We need the left upright wall inside the housing of a driverless pallet truck. It ties a post to the chassis, and electronics and covers hang on it. Widths are from the truck's middle plane, heights from the floor.

- Base plate: top at 24. Post: 117 to 147 wide, its back face against this part.
- Electronics plate, M5 points (width, height): 272, 219; 272, 335; 163, 318; 163, 446. Battery tray, M5: 165, 194.
- Ultrasonic unit, M4: 222, 261 and 222, 371.
- Side covers: inner face at 327, the upper one's at 329. M4 points 30 mm behind the post's back face at heights 47 and 123, and 24 mm behind it at 323.
- A lift lug is welded to the post's back, out to width 142, heights 302 to 338.
- Leads from the forks must pass through near width 168, height 150.
- Loads: half of a 4 kg electronics plate, a share of the tray, and sideways racking of the post, 78 N m shared with the opposite wall.
- Dry halls; 200 a year.

One sheet can do all of this: laser-cut 3 mm S355 with a single fold. The flat web lies across the truck, where it braces the post against racking in its own plane. It laps the post's back by 15 mm for the weld.

The outer edge is folded back by 38 mm into an ear at width 327. The ear puts the cover screws where the covers are, and stiffens the free edge. The upper cover stands 2 mm off it, and a foam washer round the screw fills that gap. The ear's holes are 4.5 mm, with weld nuts behind them, since 3 mm of sheet is thin for an M4 thread.

A 130 × 110 mm window with 15 mm corners lets the leads through. The inner edge is cut back round the lift lug, 5 mm clear above and below, so that the lug can be welded to the post. Above the ear, the plate tapers toward the post and ends at a height of 470. Cut edges are broken by 0.3 mm for hands and leads.

The part in CadQuery (millimetres):

```python
"""Left bulkhead. x runs toward the forks, with the post's back face at x = -70; y is the width, z the height."""

import cadquery as cq

SIDES = (-1, 1)  # right, left
CLEARANCE = {3: 3.4, 4: 4.5, 5: 5.5, 6: 6.6, 8: 9}  # screw holes
EDGE_BREAK = 0.3  # brushed onto the cut edges of large sheets that a hand or a lead meets
GROUND = 18
HALF = 329
NARROW_HALF = 301
COVER_PLAY = 2  # the chassis and its skirts stand in from the housing, which is lowered over them
SKIRT_HALF = HALF - COVER_PLAY
SIDE_SCREWS, HOUSING_SCREW = [(-100, 47), (-100, 123)], (-94, 323)  # x, z
BASE_T = 6
FRAME_T = 3
FRAME_BEND = 3
FORK_Y = 193
FORK_W = 180
LEG_PLAY = 7  # all round the leg, for 3 of weld pull on the chassis and 3 on the fork
LEG_W = FORK_W - 2 * (FRAME_T + LEG_PLAY)
LEG_T = 4
DECK = GROUND + BASE_T
POST_X = -50
POST_D = 40
POST_W = 30
POST_INNER = FORK_Y - LEG_W / 2 + LEG_T
POST_Y = POST_INNER + POST_W / 2
BULKHEAD_X = POST_X - POST_D / 2
EAR_X, EAR_Z, GUSSET_Y, BULKHEAD_Z = -108, 335, 180, 470
BULKHEAD_WINDOW = (222, 125, 130, 110)  # y, z, width, height
LUG_W, LUG_L, LUG_END = 36, 56, 13
TIE_Z = 80
MAST_SCREWS = [(-99, 320), (99, 320), (0, TIE_Z - LUG_END)]  # y, z of the screws in the lift's three lugs
PANEL_POSTS = [(s * y, z) for s in SIDES for y, z in ((272, 219), (272, 335), (163, 318), (163, 446))]
TRAY_POST = (165, 194)
DRIVER_PITCH = 110
SONAR_UNIT_AT = (222, 316)  # y, z on the bulkheads' fork side


def is_cut_edge(edge):
    """Where both faces of the sheet meet its rim and cut-outs."""
    if edge.geomType() != "LINE":
        return True
    center = edge.Center()
    across = abs(edge.Length() - FRAME_T) < 0.02 * FRAME_T
    bend = FRAME_BEND + FRAME_T + 0.1
    along_bend = center.x > BULKHEAD_X - bend and center.y > SKIRT_HALF - bend
    return not (across or along_bend)


SONAR_UNIT_SCREWS = [(SONAR_UNIT_AT[0], SONAR_UNIT_AT[1] + a * DRIVER_PITCH / 2) for a in SIDES]
brushed = True

y, z, width, height = BULKHEAD_WINDOW
lug_y, lug_z = MAST_SCREWS[1]
outer = FRAME_BEND + FRAME_T

# the folded sheet
bulkhead = (
    cq.Workplane("XY", origin=(0, 0, DECK))
    .moveTo(BULKHEAD_X, POST_Y)
    .lineTo(BULKHEAD_X, SKIRT_HALF - outer)
    .tangentArcPoint((-outer, outer))
    .lineTo(EAR_X, SKIRT_HALF)
    .lineTo(EAR_X, SKIRT_HALF - FRAME_T)
    .lineTo(BULKHEAD_X - outer, SKIRT_HALF - FRAME_T)
    .tangentArcPoint((FRAME_BEND, -FRAME_BEND))
    .lineTo(BULKHEAD_X - FRAME_T, POST_Y)
    .close()
    .extrude(BULKHEAD_Z - DECK)
)

outline = (
    cq.Workplane("YZ")
    .polyline([(0, 0), (HALF + 5, 0), (HALF + 5, EAR_Z), (NARROW_HALF, EAR_Z), (GUSSET_Y, BULKHEAD_Z), (0, BULKHEAD_Z)])
    .close()
    .extrude(2 * EAR_X)
    .edges("|X")
    .fillet(4)
)
window = (
    cq.Workplane("YZ")
    .center(y, z)
    .rect(width, height)
    .extrude(BULKHEAD_X - FRAME_T)
    .edges("|X")
    .fillet(15)
)
lug = (  # round the mast's lug and its weld
    cq.Workplane("YZ")
    .center(lug_y, lug_z)
    .rect(2 * (LUG_L - LUG_END + 5), LUG_W + 10)
    .extrude(BULKHEAD_X - FRAME_T)
    .edges("|X")
    .fillet(4)
)
bulkhead = bulkhead.intersect(outline).cut(window).cut(lug)

if brushed:
    bulkhead = bulkhead.edges().filter(is_cut_edge).chamfer(EDGE_BREAK)

# screw holes
post_holes = (
    cq.Workplane("YZ")
    .pushPoints(PANEL_POSTS + [TRAY_POST])
    .circle(CLEARANCE[5] / 2)
    .extrude(BULKHEAD_X - FRAME_T)
)
sonar_holes = (
    cq.Workplane("YZ")
    .pushPoints(SONAR_UNIT_SCREWS)
    .circle(CLEARANCE[4] / 2)
    .extrude(BULKHEAD_X - FRAME_T)
)
side_holes = (
    cq.Workplane("XZ")
    .pushPoints(SIDE_SCREWS + [HOUSING_SCREW])
    .circle(CLEARANCE[4] / 2)
    .extrude(-2 * HALF)
)

result = bulkhead.cut(post_holes).cut(sonar_holes).cut(side_holes)
```
